- A robot's wiring rises through the hollow drive shaft of its base joint. This part keeps the wiring off that shaft.
- Datum: its seat on the turret's gear cover, on the joint's axis; depths are downward.
- Seat: a recess Ø66 and 5 mm deep, with a Ø42 hole 2.5 mm deep in its middle and four M3 threads on Ø56.
- Drive shaft: bore Ø29, from 4 to 94 mm down, turning at up to 4,000 rpm.
- Wiring: 14 soft leads and air tubes in a bundle of 16.7 mm. It twists up to 170° each way as the turret turns, and rubs on whatever surrounds it.
- The part turns with the turret and carries only the wiring's side pull.
- Some gear grease nearby.
- Yearly need: 300.

The leads must slide and twist against this part for years, and a fast steel shaft runs just outside it. Acetal is slippery, stands grease and does little harm if it ever brushes the shaft. At 300 a year it is turned from bar.

The 29 mm bore sets the section. An outside of Ø27 leaves 1 mm all round, and a 2 mm wall leaves a Ø23 bore. The 16.7 mm bundle has room in that to twist.

The tube reaches 99 mm down, 5 mm past the shaft's lower end, so the leads never meet a spinning edge. The upper mouth has a 2 mm chamfer and the lower one 0.8 mm.

A Ø64 flange, 3 mm thick, lies in the recess and takes the four screws. A short Ø41.8 pilot under it centres the tube. That matters, since a long tube with 1 mm of air can't be left to find its own place.

The part in FreeCAD (millimetres):

```python
"""J1 guide tube."""

import math
import FreeCAD as App
import Part
from FreeCAD import Vector

LEAD = 0.5
CLEAR = {3: 3.4, 4: 4.5, 5: 5.5}


def polar(r, angle):
    return (r * math.cos(math.radians(angle)), r * math.sin(math.radians(angle)))


def circle_of(d, count):
    return [polar(d / 2, 180 / count + 360 * k / count) for k in range(count)]


def broken(*corners):
    """Corners (r, z) or (r, z, chamfer) of a turned section, with the chamfers drawn out."""
    points, out = [Vector(c[0], 0, c[1]) for c in corners], []
    for k, (p, corner) in enumerate(zip(points, corners)):
        if len(corner) == 2:
            out.append(p)
            continue
        for q in (points[k - 1], points[(k + 1) % len(points)]):
            out.append(p + (q - p).normalize() * corner[2])
    return out


def half_section(points):
    """What is revolved about Z."""
    return Part.Face(Part.makePolygon(points + points[:1]))


def bolt_holes(z, spots, screw, wall):
    depth = wall + 0.5
    return [Part.makeCylinder(CLEAR[screw] / 2, depth, Vector(x, y, z - depth)) for x, y in spots]


J1_TUBE_HOLES = circle_of(56, 4)
J1_TUBE_LENGTH, J1_TUBE_BORE = 99, 23

section = broken(
    (J1_TUBE_BORE / 2, -J1_TUBE_LENGTH, 0.8),
    (13.5, -J1_TUBE_LENGTH, 0.4),
    (13.5, -2),
    (20.9, -2, LEAD),
    (20.9, 0),
    (32, 0, LEAD),
    (32, 3, LEAD),
    (J1_TUBE_BORE / 2, 3, 2),
)

part = half_section(section).revolve(Vector(0, 0, 0), Vector(0, 0, 1), 360)
part = part.cut(bolt_holes(3, J1_TUBE_HOLES, 3, 3))

result = part
Part.show(result)
```
